- Sheet for the core of a four-pole servo rotor, 768,000 a year (256 in each 128 mm core).
- Turns at 1500 rpm inside a 52.5 mm stator bore, gap 0.5 mm.
- Sits on a 27.96 mm shaft, bonded. One straight 5 mm wide key stands out to radius 16.
- Carries four plain magnet blocks, 28 wide and 5 thick, 33 g each, one per pole, fixed with epoxy.
- The core is four equal packs. Each must stand 3.75° round from the last to cancel cogging, and each row of magnets must keep one polarity from end to end.
- One pattern of sheet for all packs.
- Peak torque 36 N m.

One die has to serve four pack positions, so the sheet gets four keyways, each 93.75° from the last. Putting a pack on by the next keyway turns it a quarter turn plus the 3.75° step. The quarter turn swaps north and south, so every second pack gets its magnets the other way round.

The sheet is 0.5 mm M400-50A from a progressive die, 51.5 mm outside and 28 mm in the bore. Pockets of 28.3 × 5.2 mm leave room for epoxy. Their inner side is 1.3 mm from the bore, so the keyways lie between the poles, where there is depth for them.

Each pocket runs on into an angled air space at both ends, which stops flux from short-circuiting round the magnet. Only a bridge of about 0.9 mm remains at the rim, and a 1.1 mm web between neighbours. That is enough, since at 1500 rpm a magnet pulls outward with 0.033 × 0.018 × 157² = 15 N, and the iron outside it with 0.027 × 0.0226 × 157² = 15 N. That makes 30 N on two bridges, each 32 mm long in a pack.

The part in CadQuery (millimetres):

```python
"""Rotor lamination."""

import cadquery as cq

SHEET_T = 0.5
SLOTS, POLES = 24, 4
SLOT_PITCH = 360 / SLOTS
PUNCH_R = 0.3
ROTOR_D = 51.5
ROTOR_SEAT_D = 28
PACKS = 4
SKEW_STEP = SLOT_PITCH / PACKS
KEYWAY_ANGLES = [k * 360 / POLES + (k - (PACKS - 1) / 2) * SKEW_STEP for k in range(PACKS)]
MAGNET_W, MAGNET_T, MAGNET_X = 28, 5, 15.4
POCKET_PLAY_W = 0.3
POCKET_PLAY_T = 0.2
BARRIER = [(19.3, 15.7), (17.9, 17.1), (16.1, 15.3)]  # flux barrier at a magnet's end, under a thin bridge
SMALL_KEY = dict(w=5, h=5, in_shaft=3, in_hub=2.3)
KEY_PLAY = 0.06
KEYS = {"rotor": dict(SMALL_KEY, seat=ROTOR_SEAT_D)}  # small, to clear the magnets: 11 MPa at peak torque


def mirrored(half):
    """A closed outline from its half on the +y side."""
    return half + [(x, -y) for x, y in reversed(half)]


def pocket_corners():
    inner, outer, side = MAGNET_X - POCKET_PLAY_T / 2, MAGNET_X + MAGNET_T + POCKET_PLAY_T / 2, (MAGNET_W + POCKET_PLAY_W) / 2
    return mirrored([(outer, side), *BARRIER, (BARRIER[-1][0], side), (inner, side)])


def hub_keyway_corners(key):
    side = (key["w"] + KEY_PLAY) / 2
    return mirrored([(key["seat"] / 2 + key["in_hub"], side), (key["seat"] / 2 - 3, side)])


def punch(corners):
    """A punch through the sheet, with its corners rounded."""
    return cq.Workplane("XY").polyline(corners).close().extrude(SHEET_T).edges("|Z").fillet(PUNCH_R)


POLE_ANGLES = [(k + 0.5) * 360 / POLES for k in range(POLES)]

lamination = cq.Workplane("XY").circle(ROTOR_D / 2).circle(ROTOR_SEAT_D / 2).extrude(SHEET_T)

keyway = punch(hub_keyway_corners(KEYS["rotor"]))
for angle in KEYWAY_ANGLES:
    lamination = lamination.cut(keyway.rotate((0, 0, 0), (0, 0, 1), angle))

pocket = punch(pocket_corners())
for angle in POLE_ANGLES:
    lamination = lamination.cut(pocket.rotate((0, 0, 0), (0, 0, 1), angle))

result = lamination
```
